- Idle-side pivot of a tilting camera ball under a drone; 100 a year.
- Measure from the outer face of the fork's cheek, positive towards the ball.
- Cheek: 4.9 thick, with a 12.2 hole and two pilot holes for 2.2 mm tapping screws, 9 to each side of the axis. The recess round them is 39 across.
- Ball bearing 6800, 10 × 19 × 5: its near face is at 5.5. It sits in the ball; only its inner ring, 12.9 across, may be touched.
- Four 1 mm leads in a sleeve, 6 outside, pass along the axis.
- Travel is 120°, at 60° a second. The ball weighs 0.2 kg; a 20 g landing puts 20 N on this side.
- Showers and dust.

A bearing seat and its shoulder must run true to each other, so this is turned from 6061-T6 with both cut in one chucking.

The seat is 9.98 across and 5 long, an easy fit in the bearing for bonding. The 11.98 shoulder ends at 5.5, where it meets the inner ring and stays inside its 12.9 edge. The same diameter passes the cheek's 12.2 hole.

Outside the cheek a flange, 24 across and 2 thick, takes two tapping screws through 2.5 mm holes. It leaves room in the recess.

A 6 mm bore passes the leads and their sleeve. The wall at the seat is still 2 mm. Strength is no issue: 20 N acting 8 mm from the flange gives about 1 MPa in the shoulder. A 0.5 mm chamfer at the tip leads into the bearing.

The model, in CadQuery:

```python
"""Trunnion. Hollow, for the cameras' cable; carries the inner ring of the 6800 bearing."""

import cadquery as cq

TAP_CLEAR = 2.5
BALL_WIDE = 64
CHEEK_X = 37.5
TILT_BEARING, TRUNNION_FLANGE, TRUNNION_SCREWS, TRUNNION_BORE = (10, 19, 5), (24, 2), 18, 6  # bearing 6800


def turned(profile):
    """A piece of revolution about z, from its corners (radius, z)."""
    return cq.Workplane("XZ").polyline(profile).close().revolve(360, (0, 0, 0), (0, 1, 0))


def trunnion_outline():
    """From the flange's back to the tip; z = 0 is the face that lies on the cheek."""
    seat_r, shoulder = TILT_BEARING[0] / 2 - 0.01, CHEEK_X - BALL_WIDE / 2
    return [(TRUNNION_FLANGE[0] / 2, -TRUNNION_FLANGE[1]), (TRUNNION_FLANGE[0] / 2, 0), (seat_r + 1, 0), (seat_r + 1, shoulder), (seat_r, shoulder),
            (seat_r, shoulder + TILT_BEARING[2]), (seat_r - 0.5, shoulder + TILT_BEARING[2] + 0.5)]


outline = trunnion_outline()
screws = (
    cq.Workplane("XY", origin=(0, 0, -3))
    .polarArray(TRUNNION_SCREWS / 2, 90, 360, 2)
    .circle(TAP_CLEAR / 2)
    .extrude(4)
)
trunnion = turned([*outline, (TRUNNION_BORE / 2, outline[-1][1]), (TRUNNION_BORE / 2, outline[0][1])]).cut(screws)

result = trunnion
```
